- Main shell of a toy robot's battery and radio box. A flat cover closes the back, a sliding lid the cells.
- Datum: middle of the bottom edge, on the back plane; y up, z forward.
- Three AA cells (14.5 x 50.5 mm) side by side, upright. Plates 0.46 mm thick and a spring pressed to about 4 mm complete each row; their 3 mm tails pass to the back.
- Board: 45 x 25 mm, centre y = 76.2, front face z = 6, screwed at (±19, 85).
- Sockets at y = 74.5, fronts at z = 18: 8.6 mm round at x = ±15; at x = 0 a plug with a 9.5 mm collar.
- Cover screws (2.2 mm, tapping) also at (±12, 3).
- Lid: slides down 4.6 mm; two 5 mm tabs enter at x = ±7.8; M2 screw from below at z = 11, kept in the lid by a 4 mm washer.
- Sides: kit pieces push on, by 7.8 mm holes at y = 35 and 55, z = 11.
- Spring load about 4 N a cell. 50,000 a year.

Cells and board stack to 91 mm high, and three cells with their ribs make it 50 mm wide. The depth is 19.5 mm, so the sockets end level with the inside of a 1.5 mm front wall.

The bays are 55.3 mm long: cell, two plates and the pressed spring. The ribs between them stand high only at their ends and drop to the cells' centre line, so a finger can lift a cell out. Slots in the floor pass the contacts' tails.

The front steps down to z = 16.5 for the lid. Two slots take its tabs, and shallow grooves in the side walls let it click. Its screw will be used often, so it goes into a brass insert, not into plastic. The other screws cut their own thread in 1.7 mm pilot holes. Each side also has two headed pegs.

It is moulded in ABS: the cavity sinks the bays, the core hollows the back, and a slide draws the insert's hole. The lid's step ends at y = 61.5, so that the bays' steel can come out forward: at z = 16.5 the bays reach y = 61.44, and a step that ended at y = 61.3, in line with their floor, would hook 0.14 mm over the steel.

The part in CadQuery (millimetres):

```python
"""Box body."""

from math import radians, tan
import cadquery as cq

PEG = 7.88
PEG_LONG = 5
DRAFT = 0.6
WALL = 1.5
SLOPE = tan(radians(DRAFT))
PILOT = 1.7
BOSS = 4.8
BOARD_THICK = 1.6
BOX_WIDE = 50
BOX_HIGH = 91
BOX_DEEP = 19.5
BOX_ROUND = 4
BAY, BAY_PITCH, BAY_FLOOR, BAY_RIM = (6, 61.3), 15.6, 3, 16.5  # for IEC R6 cells, 14.5 x 50.5
CELL = 14.3
CELL_Z = BAY_FLOOR + CELL / 2
STRIP = 0.46
TAIL = 3
SOCKET_X = 15
SOCKET_Y = 74.5
SOCKET = 8.6
DIN = 9.5
SIDE_PEGS, SIDE_PEG_Z = (35, 55), 11
LID_TABS = (-BAY_PITCH / 2, BAY_PITCH / 2)
LID_SCREW_Z = 11
LID_GUIDES, LID_SLIDE, DETENT, DETENT_ROUND = (21, 55), 4.6, 0.3, 4
GUIDE_Z = BAY_RIM - 2.5
LID_SCREW = 2
RETAINER = 4
INSERT, INSERT_LONG, INSERT_SUNK = 3, 3, 2  # heat-set insert M2 x 3
BOARD_Z = 4.4
BOARD_SCREWS, FLOOR_SCREWS = ((-19, 85), (19, 85)), ((-12, 3), (12, 3))


def turned(*profile):
    """A solid of revolution about Z from (radius, z) corners."""
    return cq.Workplane("XZ").polyline(profile).close().revolve(360, (0, 0, 0), (0, 1, 0))


def post(across, start, end):
    """A round boss or core pin that narrows by its draft from start to end."""
    return turned((0, start), (across / 2, start), (across / 2 - abs(end - start) * SLOPE, end), (0, end))


def block(wide, long, start, end, corner=0.5):
    """A rounded rectangle that narrows by its draft from start to end."""
    plane = cq.Plane(origin=(0, 0, start), xDir=(1, 0, 0), normal=(0, 0, 1 if end > start else -1))
    outline = cq.Sketch().rect(wide, long).vertices().fillet(corner)
    return cq.Workplane(plane).placeSketch(outline).extrude(abs(end - start), taper=DRAFT)


def box_block(x0, x1, y0, y1, start, end, corner=0.5):
    return block(x1 - x0, y1 - y0, start, end, corner).translate(((x0 + x1) / 2, (y0 + y1) / 2, 0))


CONTACTS = ((-BAY_PITCH, BAY[0], 1), (-BAY_PITCH / 2, BAY[1], -1), (BAY_PITCH / 2, BAY[0], 1), (BAY_PITCH, BAY[1], -1))


def detents(stops, grow, top):
    """Shallow round ridges that reach into both side walls of the bays."""
    x = BOX_WIDE / 2 - WALL - 0.2 + DETENT - DETENT_ROUND
    start = GUIDE_Z - 4 * grow
    return [
        cq.Workplane("XY", origin=(way * x, y, start)).circle(DETENT_ROUND + grow).extrude(top - start)
        for way in (1, -1)
        for y in stops
    ]


side, room = BOX_WIDE / 2, BOX_WIDE / 2 - WALL
box = box_block(-side, side, 0, BOX_HIGH, 0, BOX_DEEP, BOX_ROUND).faces(">Z").edges().fillet(2)

# step for the lid; it ends just beyond the bays' drafted mouth, so that their steel comes out forward
box = box.cut(cq.Workplane("XY", origin=(0, BAY[1] + 0.2 - 70, BAY_RIM)).box(60, 70, 5, centered=(True, False, False)))
box = box.cut(box_block(-room + 0.2, room - 0.2, BAY[0] - 0.14, BAY[1] + 0.14, BAY_RIM, BAY_FLOOR))
box = box.cut(box_block(-room, room, WALL, BOX_HIGH - WALL, 0, BAY_FLOOR - WALL, BOX_ROUND - WALL))
box = box.cut(box_block(-room, room, BAY[1] + WALL, BOX_HIGH - WALL, 0, BOX_DEEP - WALL, BOX_ROUND - WALL))

for x0, x1 in ((-room + 1.5, -14.4), (-9.6, -INSERT), (INSERT, 9.6), (14.4, room - 1.5)):  # cored between the screw bosses
    box = box.cut(box_block(x0, x1, WALL, BAY[0] - WALL, 0, BAY_RIM - 2))

for x in (-BAY_PITCH / 2 - 0.1, BAY_PITCH / 2 + 0.1):  # three bays 14.7 wide, and a groove in the end wall in line with each rib
    box = box.union(box_block(x - 0.6, x + 0.6, BAY[0] + 1.2, BAY[1] - 1.2, BAY_FLOOR, BAY_RIM - WALL, 0.2))
    box = box.cut(cq.Workplane("XY", origin=(x, BAY[0] / 2, BAY_RIM)).box(4, BAY[0] + 1, 2))

# the ribs stand high only at their ends
box = box.cut(
    cq.Workplane("YZ")
    .polyline([(BAY[0] + 3, BAY_RIM), (BAY[0] + 9, CELL_Z), (BAY[1] - 9, CELL_Z), (BAY[1] - 3, BAY_RIM)])
    .close()
    .extrude(BAY_PITCH, both=True)
)

for detent in detents((LID_GUIDES[0], LID_GUIDES[0] - LID_SLIDE), 0.05, BAY_RIM):  # the lid clicks in shut, and where it lifts off
    box = box.cut(detent)

box = box.cut(
    cq.Workplane("XY")
    .pushPoints([(x, y + way * (STRIP + 0.2) / 2) for x, y, way in CONTACTS])
    .box(TAIL + 0.2, STRIP + 0.2, BAY_FLOOR, centered=(True, True, False))
)
box = box.cut(
    cq.Workplane("XY", origin=(0, 0, BAY_RIM))
    .pushPoints([(x, BAY[1] + WALL / 2) for x in LID_TABS])
    .box(5.4, WALL + 0.6, 4, centered=(True, True, False))
)

# behind each side peg the wall is drafted the other way, for the steel that forms the peg's back half
for way in (1, -1):
    x0, x1 = sorted((way * (BOX_WIDE / 2 - 0.3), way * BOX_WIDE))
    for y in SIDE_PEGS:
        box = box.cut(box_block(x0, x1, y - 4.5, y + 4.5, 0, SIDE_PEG_Z))

for x, y in BOARD_SCREWS:
    box = box.union(post(BOSS + 0.2, BOX_DEEP - 1, BOARD_Z + BOARD_THICK).translate((x, y, 0)))
    box = box.cut(post(PILOT, BOARD_Z + BOARD_THICK, BOARD_Z + 10).translate((x, y, 0)))
for x, y in FLOOR_SCREWS:
    box = box.union(post(BOSS, BAY_FLOOR, 0).translate((x, y, 0)))
    box = box.cut(post(PILOT, 0, 7).translate((x, y, 0)))

sockets = cq.Workplane("XY", origin=(0, SOCKET_Y, BOX_DEEP - WALL))
box = box.cut(sockets.circle(DIN / 2 + 0.2).extrude(2 * WALL))
box = box.cut(sockets.pushPoints([(-SOCKET_X, 0), (SOCKET_X, 0)]).circle(SOCKET / 2 + 0.2).extrude(2 * WALL))

lid_screw = cq.Workplane("XZ", origin=(0, 0, LID_SCREW_Z))
box = box.cut(lid_screw.circle(RETAINER / 2 + 0.2).extrude(-INSERT_SUNK))
box = box.cut(lid_screw.circle(INSERT / 2).extrude(-(INSERT_SUNK + INSERT_LONG)))
box = box.cut(lid_screw.circle(LID_SCREW / 2 + 0.1).extrude(-(BAY[0] + 0.2)))

peg = turned((0, -0.5), (2.2, -0.5), (2.2, 3), (PEG / 2, 3), (PEG / 2, PEG_LONG), (0, PEG_LONG))
for way in (1, -1):
    for y in SIDE_PEGS:
        box = box.union(peg.rotate((0, 0, 0), (0, 1, 0), way * 90).translate((way * side, y, SIDE_PEG_Z)))

result = box
```
